- Hold a 26 kg battery down on a machine's deck, and stop it sliding sideways. Separate stops hold it fore and aft.
- Battery: 308 mm across the machine, 181 mm fore and aft, 167 mm high. Datum: the middle of its base.
- Terminals: two 16 mm posts on top, 50 mm to the rear of the middle and 110 mm each side.
- Deck: M6 threads 176 mm each side of the middle, for button-head screws 10 mm long.
- Side plates of the machine: 215 mm each side.
- Motion: the machine is tipped back by about 60° for service and travels over rough floors; allow 260 N upward.
- 200 a year.

One bent strip over the top does both jobs. It is 2 mm DC01, laser-cut, folded four times and zinc-plated.

The width is 60 mm. That leaves 12 mm to the nearest terminal post, which matters with bare metal beside a live battery. Only the screws keep that gap: a strap set down 12 mm too far back touches both posts at once and shorts the battery. The battery's designer is therefore asked for two push-on insulating caps, closed on top, with a 16 mm bore, 20 mm outside and 14 mm deep inside, to cover each post down to the case. They leave 10 mm to the strap, so they go on and off with it in place. Both caps are on whenever the strap is fitted or taken off: the cables are connected only after it is screwed down, and come off before its screws are loosened.

The legs stand 313 mm apart inside, 2.5 mm clear of the battery each side, so it drops over without force. The feet turn outward and each has a 6.6 mm hole for its M6 screw, 17.5 mm from the leg, where a driver reaches it from above.

Strength is no issue: the feet bend most, and 130 N at 17.5 mm from the screw puts about 57 MPa in the 60 × 2 mm strip.

The top lies exactly at the battery's nominal height. Nothing takes up the scatter of folds and battery cases, so a low case may rattle by some tenths of a millimetre.

CAD program (build123d, mm):

```python
"""Battery strap. Drawn with x across the machine."""

import math
from build123d import *

CLEAR = {3: 3.4, 4: 4.5, 5: 5.5, 6: 6.6, 8: 9, 10: 11, 12: 13.5}
BATTERY_X = 398
BATTERY = (181, 308, 167)


def both(points):
    """Each point and its mirror image across the x axis."""
    return [(x, side * y) for x, y in points for side in (-1, 1)]


def holes(places, d, z0=-400, z1=400, plane=Plane.XY):
    with Locations(*[plane * Pos(x, y, (z0 + z1) / 2) for x, y in places]):
        Cylinder(d / 2, abs(z1 - z0), mode=Mode.SUBTRACT)


def facing(points):
    return sum((Vector(a).cross(Vector(b)) for a, b in zip(points, [*points[1:], points[0]])), Vector()).normalized()


def trimmed(points, origin, inward, step):
    """What lies of a polygon at least step inside the plane through origin."""
    kept = []
    for a, b in zip(points, [*points[1:], points[0]]):
        da, db = (a - origin).dot(inward) - step, (b - origin).dot(inward) - step
        if da >= -1e-7:
            kept.append(a)
        if da * db < -1e-12:
            kept.append(a + (b - a) * (da / (da - db)))
    return kept


def shared_edge(facet, other):
    """The side of a facet that runs along a side of the other, and whether both run the same way."""
    for a, b in zip(facet, [*facet[1:], facet[0]]):
        way = (b - a).normalized()
        for c, d in zip(other, [*other[1:], other[0]]):
            u, v = (c - a).dot(way), (d - a).dot(way)
            if max((p - a).cross(way).length for p in (c, d)) < 1e-4 and min(max(u, v), (b - a).length) - max(min(u, v), 0) > 1:
                return a, way, v > u


def folded(facets, thickness, radius, beside=()):
    """Sheet metal from its outer facets, the first one anticlockwise from outside. Each facet is bent from the first that it adjoins;
    its other common edges, and those with the facets beside, are seams."""
    facets, beside = [[Vector(p) for p in f] for f in facets], [[Vector(p) for p in f] for f in beside]
    parents = {}
    for k in range(1, len(facets)):
        parents[k] = next(i for i in range(k) if shared_edge(facets[i], facets[k]))
        if shared_edge(facets[parents[k]], facets[k])[2]:
            facets[k].reverse()
    flats, normals, solids = list(facets), [facing(f) for f in facets], []
    for i, facet in enumerate(facets):
        for k, other in enumerate(facets + beside):
            if k != i and (edge := shared_edge(facet, other)):
                normal = facing(other) * (-1 if edge[2] else 1)
                inward, lean = normals[i].cross(edge[1]), math.tan(math.radians(normals[i].get_angle(normal)) / 2)
                is_bend = parents.get(i) == k or parents.get(k) == i
                flats[i] = trimmed(flats[i], edge[0], inward, (radius + thickness * (normal.dot(inward) < 0)) * lean if is_bend else thickness * lean + 0.03)
    for flat, normal in zip(flats, normals):
        solids.append(Solid.extrude(Face(Wire.make_polygon(flat)), normal * -thickness))
    for k, i in parents.items():
        origin, way, _ = shared_edge(facets[i], facets[k])
        inward, spans = normals[i].cross(way), []
        for flat, across in ((flats[i], inward), (flats[k], way.cross(normals[k]))):
            nearest = min((p - origin).dot(across) for p in flat)
            along = [(p - origin).dot(way) for p in flat if (p - origin).dot(across) < nearest + 1e-5]
            spans.append((min(along), max(along), nearest))
        a, b = (origin + inward * spans[0][2] + way * s for s in (max(spans[0][0], spans[1][0]), min(spans[0][1], spans[1][1])))
        down, convex = normals[i] * -thickness, normals[k].dot(inward) < 0
        axis = Axis(a + normals[i] * (-radius - thickness if convex else radius), way if convex else -way)
        solids.append(Solid.revolve(Face(Wire.make_polygon([a, b, b + down, a + down])), normals[i].get_angle(normals[k]), axis))
    return solids[0].fuse(*solids[1:], tol=1e-4).clean()


def strip(path, width):
    """Facets of a strip that runs along y through (x, z) corners; its outside lies to the left of the path, seen from -y."""
    return [[(a[0], -width / 2, a[1]), (b[0], -width / 2, b[1]), (b[0], width / 2, b[1]), (a[0], width / 2, a[1])] for a, b in zip(path, path[1:])]


STRAP_SCREWS = both([(BATTERY_X, BATTERY[1] / 2 + 22)])

half, top = BATTERY[1] / 2 + 4.5, BATTERY[2] + 2
with BuildPart() as strap:
    add(folded(strip([(-half - 32, 2), (-half, 2), (-half, top), (half, top), (half, 2), (half + 32, 2)], 60), 2, 2))
    holes([(y, 0) for _, y in STRAP_SCREWS], CLEAR[6], -1, 5)

result = strap.part
```
